The cylinder that swings a toy excavator lies flat in a small cage, and this piece, fixed under the cage's lower plate, lets it swivel about 10° on the base under 15 N. Measured from the cage's centre, x toward the piston rod, the M3 pivot screw is at (−20, 6), and a cage wall's tab, 6 x 2.5 mm, comes down at x −4.5, y 0. A syringe flange's ear, 1.6 mm thick and centred at x 5, hangs 1.75 mm below the lower plate and must not touch the base, and two cable ties pass down from y ±7.5 outward. The yearly number is 20,000.

The ear hangs 1.75 mm below the plate, so a spacer of 2.5 mm plywood, cut by laser, keeps it 0.75 mm off the base. The same piece reaches back to the pivot.

Its front edge stops at x 3.5, which is 0.7 mm short of the ear. Its sides stop at y ±7, which is 0.5 mm inside the ties. Toward the back it runs out to a round heel of 7.5 mm radius about the 3.2 mm pivot hole, a broad bearing on the base against tipping.

The wall's tab enters a 2.7 x 5.92 mm slot, whose pinch lines the boss up with the cage while the glue sets.

The model, in OpenSCAD:

```openscad
// Cage boss. Lifts the flange's lower ear clear of the base, and reaches back under the barrel to the pivot screw.

$fn = 96;

T = 2.5; // plywood, all wooden pieces
PLAY = 0.2; // of a tab across its slot, for the sheet's thickness scatters
SLOT = T + PLAY;
PINCH = 0.08; // a tab is this much longer than its slot, and holds by itself while the glue sets
PIVOT_HOLE = 3.2; // an M3 screw runs in it
SMALL_R = 1;
TIE_T = 1;
CAGE_TAIL = 20; // the pivot lies behind the cage, so that the nozzle swings little
CAGE_OFFSET = 6; // and on the column's side of the barrel, which clears its nut and keeps the crank far from dead centre
CAGE_L = 17;
CAGE_WALL_X = -4.5;
CAGE_TAB = 6;
BOSS_R = 7.5;
BOSS_NOSE_X = 3.5;
TIE_HOLE_Y = 8;

pivot = [-CAGE_TAIL, CAGE_OFFSET];
half = TIE_HOLE_Y - TIE_T;

function arc(centre, r, start, sweep) =
    let (n = ceil($fn * sweep / 360))
    [for (i = [0:n]) centre + r * [cos(start + sweep * i / n), sin(start + sweep * i / n)]];

module outline() {
    heel = arc(pivot, BOSS_R, 60, 180);
    polygon(concat(
        heel,
        [[-CAGE_L / 2, -half]],
        arc([BOSS_NOSE_X - SMALL_R, -half + SMALL_R], SMALL_R, -90, 90),
        arc([BOSS_NOSE_X - SMALL_R, half - SMALL_R], SMALL_R, 0, 90),
        [[CAGE_WALL_X, half]]
    ));
}

module boss() {
    linear_extrude(T)
        difference() {
            outline();
            translate([CAGE_WALL_X, 0])
                square([SLOT, CAGE_TAB - PINCH], center = true);
            translate(pivot)
                circle(d = PIVOT_HOLE);
        }
}

boss();
```
